Half of a geared wheel motor's housing, two a year. Datum: wheel axis at (0, 0); joint with the cover at z = 0; this half lies below, apart from its neck mount and the boss at (−48.70, 6.00), which rises to z = 2.6.

Inside:
- Can motor, 24.2 mm across, at (−64, 15), down to z = −18.
- 2 mm gear pins, fixed here, at (−16.33, 2.60), (−27.16, −1.40), (−38.85, 1.47) and (−48.70, 6.00). They and two dowels enter the cover together.
- Output gear: teeth to z = −3, then a 12.9 mm journal to −6.8, then a 23.6 mm turning disc.
- The can's carrier emerges at the drum's rim and tail.

Outside:
- On the right motor the tyre, 43.2 mm: face at z = −11.3. On the left motor the controller: z = −20.1.
- Kit pins, 4.8 mm, along z: at x = −8, −16, −24, y = 16, layer z = 0; and at x = −56, −64, −72, y = −8, layer z = −8.

The robot's weight puts 14 N on the journal; wheel torque peaks at 0.3 N m. The can runs warm.

This half has to hold gear centres, carry the wheel and take kit pins, next to a warm can. Two pieces a year rule out a mould, so it is printed in PA12 powder. Printing alone won't place the pins, so the journal bore, pin seats and dowel holes are reamed from one jig, each seat's axis within a 0.06 mm zone. The cover's 2.05 mm seats are too tight for that: six pins of up to 2.008 mm, placed within 0.06 mm in each half, need 2.008 + 0.06 + 0.06 = 2.13 mm. The cover's designer is asked to ream these six seats to 2.13 mm. The cover can then sit up to 0.06 + 0.06 = 0.12 mm off, more than the journal's 0.1 mm of play, so turn the disc by hand while tightening the cover's screws, and shift the cover if it drags.

Pins press into 2.0 mm seats in 4.4 mm bosses with lead-ins. The journal runs in a 13 mm bore over about 3.1 mm of length: 14 / (12.9 × 3.1) = 0.35 MPa from the weight. At peak torque the output gear's teeth, at 10 mm radius, add 0.3 / 0.01 = 30 N, half of it on each journal. The tyre then pushes with 0.3 / 0.0216 = 14 N. Its middle is 22.3 mm from the joint and the journals' middles are 5 mm either side, so the outer journal takes 14 × (22.3 + 5) / 10 = 38 N of that. Even if all three loads pulled one way, (14 + 15 + 38) / (12.9 × 3.1) = 1.7 MPa, still fine with grease.

Walls are 1.5 mm, but 1.2 mm at the drum's end. The drum is 38 mm across and 19.7 mm deep, which clears the can's end by 0.5 mm and the controller by 0.4 mm. A powder print can stray by 0.3 mm, so with a 1.5 mm end, only 0.1 mm from the controller, the two might touch. The neck is 10 mm deep, 1.3 mm short of the tyre. Round the hub it steps back to 6.6 mm for the disc.

Two three-hole lugs take the kit pins. Four bosses with 1.75 mm pilots take the cover's screws.

The part in build123d (millimetres):

```python
"""Motor shell. The half that carries the lug on the neck."""

import math
from build123d import *

PITCH = 8
BEAM_W, BEAM_T = 7.4, 7.8
HOLE_D, RECESS_D, RECESS_DEEP = 4.85, 6.1, 0.8  # a beam is 7.8 thick on the 8 mm lattice
POCKET_W, POCKET_DEEP = 5.8, 3.2
AXLE_D = 4.8
AXLE_ARM = 1.8
AXLE_GRIP = 0.05
CROSS_HOLE = (HOLE_D + 0.05, AXLE_ARM - AXLE_GRIP)
CROSS_SLIT = 0.6
DRUM_AT, DRUM_D, DRUM_HALF, DRUM_FLOOR = (-8 * PITCH, 15), 38, 19.7, 18.5  # a thinner end wall, to clear the controller
NECK_R, NECK_HALF, RING_R, RING_HALF, BULGE_D, BULGE_TOP, SHELL_WALL = 12.2, 10, 12.9, 6.6, 21, 16.8, 1.5
NECK_OUTLINE = [(0, -NECK_R), (0, NECK_R), (-34.5, NECK_R), (-46, 25), (-73, 25), (-79, 31), (-84.5, 31), (-84.5, -2), (-53, -2), (-47, -NECK_R)]
TOP_LUG, DRUM_LUG = [(-i * PITCH, 2 * PITCH) for i in (1, 2, 3)], [(-i * PITCH, -PITCH) for i in (7, 8, 9)]
SHELL_SCREWS = [(-15, -8.8), (-45, -8.8), (-43, 17), (-81.3, 27.8)]
SHELL_DOWELS = [(-24, 10), (-81, 1.5)]
DOWEL_L = 8
JOURNAL_BORE = 13
CAN_D = 24.2
FIRST_STAGE = (11.4, 13.6)
SECOND_STAGE = (3.6, 6.4)
LAST_STAGE = (-3, 3)
ENCODER_DISC = (12.9, 14.1)
ENCODER_TURN = 205
GEAR_PIN_D = 2
END_FLOAT = 0.2
SLIP_SEAT_D, SEAT_BOSS_D, SEAT_SKIN, LEAD_IN = 2.13, 4.4, 0.8, 0.3  # an m6 pin is pressed into one half, and slips into the other
PINION, FIRST_IDLER, ENCODER = (10, 0.4), (30, 0.4), (32, 0.4)  # teeth, module
CLUSTERS = [((40, 0.4), (9, 0.6)), ((27, 0.6), (10, 0.8)), ((20, 0.8), (10, 1))]
LAST_IDLER, OUTPUT = (13, 1), (20, 1)
FIRST_CLUSTER_AT, THIRD_CLUSTER_Y, LAST_IDLER_Y, CENTRE_SPREAD = (-48.7, 6), -1.4, 2.6, 0.04
PORT_BLOCK, PORT_TONGUE = ((-98.6, -84.6), (13, 29), (-11, 5.5)), (12, 24.4)
PORT_COVER, PORT_TAB = ((-92, -80), (4, 17), (5.6, 11.8)), ((-91.5, -83), (-5, 6), (5.6, 9.5))
BAND_TURNS = (50, 125)
BAND_HALF = 12
BOSS_D = 4.6
NYLON_PILOT = 1.75
X, Y, Z = Vector(1, 0, 0), Vector(0, 1, 0), Vector(0, 0, 1)
WAYS = {"x": X, "y": Y, "z": Z}
ADD, CUT, KEEP = Mode.ADD, Mode.SUBTRACT, Mode.INTERSECT


def about(size, middle=0):
    return middle - size / 2, middle + size / 2


def polar(origin, radius, degrees):
    return origin[0] + radius * math.cos(math.radians(degrees)), origin[1] + radius * math.sin(math.radians(degrees))


def heading(a, b):
    return math.degrees(math.atan2(b[1] - a[1], b[0] - a[0]))


def meet(a, ra, b, rb, side):
    """The point ra from a and rb from b, to the left (1) or right (-1) of the line from a to b."""
    d = math.dist(a, b)
    return polar(a, ra, heading(a, b) + side * math.degrees(math.acos((ra**2 + d**2 - rb**2) / (2 * ra * d))))


def level(axis, at):
    """The sketch plane square to an axis; its coordinates are the two others, in alphabetical order."""
    return {"x": Plane.YZ.offset(at), "y": Plane.XZ.offset(-at), "z": Plane.XY.offset(at)}[axis]


def pull(sketch, span, axis="z", mode=ADD):
    extrude(sketch.sketch, amount=abs(span[1] - span[0]), dir=WAYS[axis] * math.copysign(1, span[1] - span[0]), mode=mode)


def block(xs, ys, zs, r=0, axis="z", mode=ADD):
    """A rectangular pad or pocket, with corners of radius r along the axis."""
    span, us, vs = {"x": (xs, ys, zs), "y": (ys, xs, zs), "z": (zs, xs, ys)}[axis]
    w, h = abs(us[1] - us[0]), abs(vs[1] - vs[0])
    with BuildSketch(level(axis, span[0])) as outline:
        with Locations((sum(us) / 2, sum(vs) / 2)):
            RectangleRounded(w, h, r) if r else Rectangle(w, h)
    pull(outline, span, axis, mode)


def rounds(points, d, span, axis="z", mode=ADD):
    """Round bosses or holes."""
    with BuildSketch(level(axis, span[0])) as circles:
        with Locations(*points):
            Circle(d / 2)
    pull(circles, span, axis, mode)


def prism(corners, span, axis="z", mode=ADD, r=0):
    turning = sum(a[0] * b[1] - a[1] * b[0] for a, b in zip(corners, [*corners[1:], corners[0]]))
    with BuildSketch(level(axis, span[0])) as outline:
        Polygon(*(corners if turning > 0 else corners[::-1]), align=None)
        if r:
            fillet(outline.vertices(), r)
    pull(outline, span, axis, mode)


def turned(profile, plane=Plane.XY, mode=ADD):
    """A profile of (radius, height) revolved about the plane's normal."""
    with BuildSketch(Plane(plane.origin, plane.x_dir, -plane.y_dir)) as section:
        Polygon(*profile, align=None)
    revolve(section.sketch, Axis(plane.origin, plane.z_dir), mode=mode)


def axle_hole(plane=Plane.XY, length=BEAM_T):
    """Cross hole that grips an axle by its flanks, with a lead-in at both mouths."""
    with BuildSketch(plane.offset(-length / 2)) as hole:
        Rectangle(*CROSS_HOLE)
        Rectangle(*CROSS_HOLE, rotation=90)
    extrude(hole.sketch, amount=length, mode=CUT)
    for side in (-1, 1):
        turned([(0, side * length / 2), (AXLE_D / 2 - 0.2, side * length / 2), (0.7, side * (length / 2 - 0.5)), (0, side * (length / 2 - 0.5))], plane, CUT)


def pin_hole(plane=Plane.XY, length=BEAM_T):
    """Reamed hole with a recess at both mouths for a pin's collar or lip."""
    end, step = length / 2, length / 2 - RECESS_DEEP
    turned([(0, -end), (RECESS_D / 2, -end), (RECESS_D / 2, -step), (HOLE_D / 2, -step), (HOLE_D / 2, step), (RECESS_D / 2, step), (RECESS_D / 2, end), (0, end)], plane, CUT)


def bar(a, b, width=BEAM_W, span=about(BEAM_T), axis="z", mode=ADD):
    """A round-ended bar from a to b."""
    with BuildSketch(level(axis, span[0])) as outline:
        with Locations(((a[0] + b[0]) / 2, (a[1] + b[1]) / 2)):
            SlotCenterToCenter(math.dist(a, b), width, rotation=heading(a, b)) if a != b else Circle(width / 2)
    pull(outline, span, axis, mode)


def lead_in(at, d, mouth, inward):
    """Chamfer at the mouth of a hole along z."""
    turned([(0, mouth), (d / 2 + LEAD_IN, mouth), (d / 2 - LEAD_IN, mouth + inward * 2 * LEAD_IN), (0, mouth + inward * 2 * LEAD_IN)], Plane((*at, 0)), CUT)


def run(start, degrees, holes):
    return [tuple(round(v, 10) for v in polar(start, i * PITCH, degrees)) for i in range(holes)]


def beam(runs, keyed=(), slotted=()):
    """A beam along runs of holes, lightened between them. keyed: (hole, turn) of the cross holes."""
    points = list(dict.fromkeys(p for r in runs for p in r))
    with BuildPart() as part:
        for r in runs:
            bar(r[0], r[-1])
        for a, b in slotted:
            bar(a, b)
        for p in points:
            if p in dict(keyed):
                axle_hole(Plane(Pos(*p) * Rot(0, 0, dict(keyed)[p])))
            else:
                pin_hole(Plane(Pos(*p)))
        for a, b in slotted:
            ends = polar(a, PITCH, heading(a, b)), polar(b, PITCH, heading(b, a))
            bar(*ends, HOLE_D, mode=CUT)
            for side in (-1, 1):
                bar(*ends, RECESS_D, (side * BEAM_T / 2, side * (BEAM_T / 2 - RECESS_DEEP)), mode=CUT)
        for side in (-1, 1) if len(points) > 1 else ():
            with BuildSketch(level("z", side * BEAM_T / 2)) as pockets:
                for a, b in (pair for r in runs for pair in zip(r, r[1:])):
                    with Locations(((a[0] + b[0]) / 2, (a[1] + b[1]) / 2)):
                        Rectangle(PITCH, POCKET_W, rotation=heading(a, b))
                with Locations(*points):
                    Circle(BEAM_W / 2 - 0.02, mode=CUT)
            pull(pockets, (0, -side * POCKET_DEEP), mode=CUT)
        for r in (r for r in runs if r[-1] in dict(keyed)):  # a slit lets the cross hole spring
            with BuildSketch(Plane(Pos(*r[-1], -BEAM_T / 2) * Rot(0, 0, heading(r[-1], r[0])))) as slit:
                Rectangle(PITCH / 2, CROSS_SLIT, align=(Align.MIN, Align.CENTER))
                with Locations((PITCH / 2, 0)):
                    Rectangle(CROSS_SLIT, AXLE_D)
            pull(slit, about(BEAM_T), mode=CUT)
    part.part.holes = [((*p, 0), Z, "axle" if p in dict(keyed) else "pin") for p in points]
    return part.part


def straight(holes):
    return beam([run((0, 0), 0, holes)])


def apart(a, b):
    """Centre distance of two gears, spread a little for the acetal's swelling."""
    return (a[0] + b[0]) * a[1] / 2 + CENTRE_SPREAD


HUB_AT = (0, 0)
FIRST_IDLER_AT = meet(DRUM_AT, apart(PINION, FIRST_IDLER), FIRST_CLUSTER_AT, apart(FIRST_IDLER, CLUSTERS[0][0]), 1)
ENCODER_AT = polar(DRUM_AT, apart(PINION, ENCODER), ENCODER_TURN)
LAST_IDLER_AT = (-math.sqrt(apart(LAST_IDLER, OUTPUT) ** 2 - LAST_IDLER_Y**2), LAST_IDLER_Y)
THIRD_CLUSTER_AT = (LAST_IDLER_AT[0] - math.sqrt(apart(CLUSTERS[2][1], LAST_IDLER) ** 2 - (LAST_IDLER_Y - THIRD_CLUSTER_Y) ** 2), THIRD_CLUSTER_Y)
SECOND_CLUSTER_AT = meet(FIRST_CLUSTER_AT, apart(CLUSTERS[0][1], CLUSTERS[1][0]), THIRD_CLUSTER_AT, apart(CLUSTERS[1][1], CLUSTERS[2][0]), -1)
FIRST_PINION_END, PIN_FOOT, LONG_PIN_FOOT = SECOND_STAGE[0] - 0.8, SEAT_SKIN - NECK_HALF, BULGE_TOP - SEAT_SKIN - 0.2 - 24
THRUST_Z, PIN_BOSS_Z, JOURNAL_END = (z + END_FLOAT for z in (LAST_STAGE[1], SECOND_STAGE[1], RING_HALF))
SHELL_SEATS = [(SECOND_CLUSTER_AT, -PIN_BOSS_Z, PIN_FOOT), (THIRD_CLUSTER_AT, -PIN_BOSS_Z, PIN_FOOT), (LAST_IDLER_AT, -THRUST_Z, PIN_FOOT),
               (FIRST_CLUSTER_AT, FIRST_PINION_END - END_FLOAT, LONG_PIN_FOOT), *((at, 0, -DOWEL_L / 2) for at in SHELL_DOWELS)]
COVER_SEATS = [(SECOND_CLUSTER_AT, PIN_BOSS_Z, -PIN_FOOT), (THIRD_CLUSTER_AT, THRUST_Z, -PIN_FOOT), (LAST_IDLER_AT, THRUST_Z, -PIN_FOOT),
               (FIRST_CLUSTER_AT, FIRST_STAGE[1] + END_FLOAT, BULGE_TOP - SEAT_SKIN), (FIRST_IDLER_AT, FIRST_STAGE[1] + END_FLOAT, DRUM_HALF - SEAT_SKIN),
               (ENCODER_AT, ENCODER_DISC[1] + END_FLOAT, DRUM_HALF - SEAT_SKIN), *((at, 0, DOWEL_L / 2 + 1) for at in SHELL_DOWELS)]
NECK_FLOOR = NECK_HALF - SHELL_WALL


def band(inner, outer, half, turns, mode=ADD):
    """A sector of the drum's wall."""
    with BuildSketch(level("z", -half)) as sector:
        with Locations(DRUM_AT):
            Circle(outer)
            Circle(inner, mode=CUT)
        Polygon(DRUM_AT, *(polar(DRUM_AT, 2 * outer, t) for t in (turns[0], sum(turns) / 2, turns[1])), align=None, mode=KEEP)
    pull(sector, (-half, half), mode=mode)


def neck(inset, span, mode):
    with BuildSketch(level("z", span[0])) as outline:
        Polygon(*NECK_OUTLINE, align=None)
        Circle(RING_R)
        if inset:
            offset(amount=-inset)
    pull(outline, span, mode=mode)


def pin_seats(seats, d):
    for at, mouth, floor in seats:
        rounds([at], d, (mouth, floor), mode=CUT)
        lead_in(at, d, mouth, math.copysign(1, floor - mouth))


def motor_shell(side):
    """What both halves share: neck, drum, the ring that the output gear runs in, and the seats of the pins."""
    seats, clear = COVER_SEATS if side > 0 else SHELL_SEATS, side * (THRUST_Z + 0.6)
    with BuildPart() as part:
        rounds([DRUM_AT], DRUM_D, (0, side * DRUM_HALF))
        fillet(part.edges().group_by(Axis.Z)[-1 if side > 0 else 0], 1.4)
        neck(0, (0, side * NECK_HALF), ADD)
        (near, low), _, (far, _) = DRUM_LUG
        lug = [(near + BEAM_W / 2, low + 8), (near + BEAM_W / 2, low - BEAM_W / 2), (far - 2, low - BEAM_W / 2), (far - 12, low + 6.5), (far - 12, low + 13)]
        prism(lug, about(BEAM_T, side * PITCH), r=1.5)
        if side > 0:
            bar(DRUM_AT, FIRST_CLUSTER_AT, BULGE_D, (0, BULGE_TOP))
            block(*PORT_COVER, r=2)
            block(*PORT_TAB, r=1)
            bar(DRUM_AT, FIRST_CLUSTER_AT, BULGE_D - 2 * SHELL_WALL, (0, BULGE_TOP - SHELL_WALL), mode=CUT)
        neck(SHELL_WALL, (0, side * NECK_FLOOR), CUT)
        rounds([DRUM_AT], DRUM_D - 2 * SHELL_WALL, (0, side * DRUM_FLOOR), mode=CUT)
        rounds([HUB_AT], 2 * RING_R - 0.2, (clear, side * NECK_HALF))
        block((LAST_IDLER_AT[0], -5), about(2 * NECK_R - 1), (clear, side * NECK_HALF))  # backs the last idler's pin
        rounds([HUB_AT], JOURNAL_BORE + 3.4, (side * THRUST_Z, clear))
        rounds([HUB_AT], 2 * RING_R + 0.1, (side * RING_HALF, side * DRUM_HALF), mode=CUT)
        block((-RING_R / 2, RING_R), about(2 * RING_R + 1), (side * RING_HALF, side * DRUM_HALF), mode=CUT)  # the neck ends blunt beside the hub
        rounds([HUB_AT], JOURNAL_BORE, (0, side * DRUM_HALF), mode=CUT)
        lead_in(HUB_AT, JOURNAL_BORE, side * THRUST_Z, side)
        rounds(SHELL_SCREWS, BOSS_D, (0, side * NECK_HALF))
        for hole in DRUM_LUG:
            pin_hole(Plane((*hole, side * PITCH)))
        for at, mouth, floor in seats:
            rounds([at], SEAT_BOSS_D, (mouth, side * max(NECK_HALF, abs(floor))))
        pin_seats(seats, SLIP_SEAT_D if side > 0 else GEAR_PIN_D)
        band(DRUM_D / 2 - SHELL_WALL - 0.2, DRUM_D, BAND_HALF + 0.1, (BAND_TURNS[0] - 0.3, BAND_TURNS[1] + 0.3), CUT)
        block((PORT_BLOCK[0][0], DRUM_AT[0] - CAN_D / 2), (PORT_TONGUE[0] - 0.2, PORT_TONGUE[1] + 0.2), (PORT_BLOCK[2][0] + 3.8, PORT_BLOCK[2][1] + 0.1), mode=CUT)
    return part.part


def drum_lug_holes(side):
    return [((*p, side * PITCH), side * Z, "pin") for p in DRUM_LUG]


with BuildPart() as part:
    add(motor_shell(-1))
    add(straight(3).moved(Pos(*TOP_LUG[-1])))
    block((TOP_LUG[0][0] - 2, TOP_LUG[-1][0]), (NECK_R - 0.5, 2 * PITCH - RECESS_D / 2 - 0.1), (-BEAM_T / 2, 0))
    rounds(SHELL_SCREWS, NYLON_PILOT, (0, -NECK_FLOOR), mode=CUT)
part.part.holes = [((*p, 0), -Z, "pin") for p in TOP_LUG] + drum_lug_holes(-1)

result = part.part
```
